- Passes the setting of an outside screw to the closing spring inside a gas valve, without letting gas out.
- Datum: the gas-side mouth of a 4 mm bore through the valve's magnetic pole; up is positive.
- The spring's upper end, 3.8 mm across, stands at -0.6 mm.
- The M4 screw's lower end stands at +33.4 mm and moves by up to one turn, 0.7 mm. The bore's thread begins at +35.2 mm.
- At full lift the iron plunger's end is level with the spring's upper end; its well there is 4.2 mm wide.
- Spring force up to 4.8 N, plus 10 bar on the bore: 17.4 N in all.
- If the screw is taken out, the pin must not fly out.
- Clean gas, including oxygen; 2,000 a year.

Spring and screw set the length at 34 mm. A diameter of 3.9 mm slides in the 4 mm bore but can't pass the M4 thread, whose core is about 3.3 mm. So the pin goes in from the gas side and stays in if the screw is removed.

It is turned from 316L, which is non-magnetic. At full lift the plunger's well comes within 0.15 mm of the pin's foot, and a magnetic pin would bridge the gap that lets the plunger drop.

A 2.5 x 1 mm O-ring seals it, in a groove 1.5 mm wide and 2.5 mm across at its floor, which squeezes the ring 25%. The groove starts 4 mm from the foot, so the ring stays in the plain bore through the whole turn of adjustment. The 17.4 N load puts only 3.5 MPa on the groove's section.

The part in CadQuery (millimetres):

```python
"""Adjusting pin. Its foot is z = 0, 0.6 mm below the mouth of the pole's bore; up is positive."""

import cadquery as cq

THIN_GLAND = 0.75
THIN_GLAND_W = 1.5
SET_D = 4
PIN_D, PIN_L, PIN_RING, GROOVE_Z = 3.9, 34, SET_D - 2 * THIN_GLAND, 4


def ring(outside, bore, height):
    return cq.Workplane("XY").circle(outside / 2).circle(bore / 2).extrude(height)


pin = (
    cq.Workplane("XY")
    .circle(PIN_D / 2)
    .extrude(PIN_L)
    .cut(ring(SET_D, PIN_RING, THIN_GLAND_W).translate((0, 0, GROOVE_Z)))
)

result = pin
```
